An annular air piston closes the spindle brake of a rotary indexer, and springs open it. Distances run forward from the rear cover's front face, where the piston rests.

- Cylinder: 160 mm bore. Air enters through a 163 mm step that ends at 2.2 mm; a 30 degree lead-in runs on from there to 3.7 mm.
- Cover: 105.9 mm hub through the piston; two 8 mm pins on a 127 mm circle, at 15 and 195 degrees, reaching 7 mm.
- Brake discs: 148 mm across, nearest face at 15.6 mm, shut at 16.2 mm; press outside 140 mm.
- Three 4 mm dowels, 77 mm off the axis, reach back to 14.7 mm.
- Twelve springs, 9 mm outside, 8.5 mm long fitted, on the 127 mm circle from 0 degrees. A fixed plate, 138 mm across, backs them at 10.5 mm.
- Air 5 to 6 bar, oil in front; 25 N m of drag from the disc.
- 300 a year.

Between 160 and 106 mm there are 11,280 mm² of piston, so 5 bar gives 5.6 kN. The part is turned from C45 steel, with a groove for 3 mm cord outside and another in the bore. The outer groove starts at 3.5 mm, ahead of the air step, and the middle of its cord stays at 5 mm or more, past the lead-in, so its ring never crosses the edge.

At the back a land 1 mm high rests on the cover and keeps a gap open for the air. In front, a rim from 140 to 148 mm presses the discs. It starts 0.3 mm short of them and travels 0.9 mm in all. Outside the rim the face is 2.3 mm lower, which leaves 0.8 mm to the dowels at full stroke.

The recess inside the rim takes the fixed spring plate, with 0.6 mm left behind it at full stroke. Spring pockets and pin holes are blind, so no air leaks through. Each leaves only 1 mm of metal, so the floors must be milled flat: a drill's point would break through. Each pin carries 25 / 0.0635 / 2 = 197 N.

The part in FreeCAD (millimetres):

```python
"""Clamp piston. Stations run forward along z; the rear cover's front face is at z = 17."""

from math import cos, dist, radians, sin
import FreeCAD as App
import Part
from FreeCAD import Vector

WHEEL_ROOM = 140
DISC_D = 148
CYLINDER_D, HUB_D, HUB_END, PISTON_BACK, PISTON_FRONT, PISTON_RIM = 160, 106, 27.5, 17, 26, 32.3
SPRING_FITTED = 8.5
SPRING_POCKET = 9.5
PIN_HOLE = (8.05, 7.5)
GLAND_WIDTH, GLAND_DEPTH = 4, 2.45  # grooves for 3 mm cord
PISTON_GLAND = 20.5
PISTON_D = CYLINDER_D - 0.1


def polar(radius, angle):
    return radius * cos(radians(angle)), radius * sin(radians(angle))


def bolt_circle(d, count, start=0):
    return [polar(d / 2, start + 360 * i / count) for i in range(count)]


SPRINGS = bolt_circle(127, 12)
PINS = bolt_circle(127, 2, 15)
UP = Vector(0, 0, 1)
DOWN = Vector(0, 0, -1)


def gland(d, start, way=1):
    """An O-ring groove in a section: way 1 on a rising outside, -1 on a falling bore."""
    root, end = d - 2 * way * GLAND_DEPTH, start + way * GLAND_WIDTH
    return [(d, start), (root, start), (root, end), (d, end)]


PISTON = [(HUB_D, PISTON_BACK, 1), (HUB_D + 10, PISTON_BACK), (HUB_D + 10, PISTON_BACK + 1), (PISTON_D, PISTON_BACK + 1, 1),
          *gland(PISTON_D, PISTON_GLAND), (PISTON_D, PISTON_FRONT + 4, 1), (DISC_D, PISTON_FRONT + 4),
          (DISC_D, PISTON_RIM), (WHEEL_ROOM, PISTON_RIM), (WHEEL_ROOM, PISTON_FRONT),
          (HUB_D, PISTON_FRONT, 0.5), *gland(HUB_D, PISTON_GLAND + GLAND_WIDTH, -1)]


def chamfered(section):
    """The (radius, station) corners of a section, with its chamfers cut."""
    corners, points = [(p[0] / 2, p[1]) for p in section], []
    for i, here in enumerate(corners):
        if len(section[i]) == 2:
            points.append(here)
            continue
        for other in (corners[i - 1], corners[(i + 1) % len(corners)]):
            points.append(tuple(a + (b - a) * section[i][2] / dist(here, other) for a, b in zip(here, other)))
    return points


def outline(points):
    corners = [Vector(u, 0, v) for u, v in points]
    return Part.Face(Part.makePolygon(corners + corners[:1]))


def turn(section):
    return outline(chamfered(section)).revolve(Vector(0, 0, 0), UP, 360)


def drill(point, level, d, depth, way=DOWN):
    return Part.makeCylinder(d / 2, depth, Vector(*point, level), way)


def dowel_hole(point, level, d, depth, way):
    return [drill(point, level, d, depth, way), drill(point, level, d - 0.2, depth + 0.5, way)]


holes = [drill(point, HUB_END, SPRING_POCKET, SPRING_FITTED) for point in SPRINGS]
for point in PINS:
    holes += dowel_hole(point, PISTON_BACK, *PIN_HOLE, UP)

piston = turn(PISTON)
for hole in holes:
    piston = piston.cut(hole)

result = piston
Part.show(result)
```
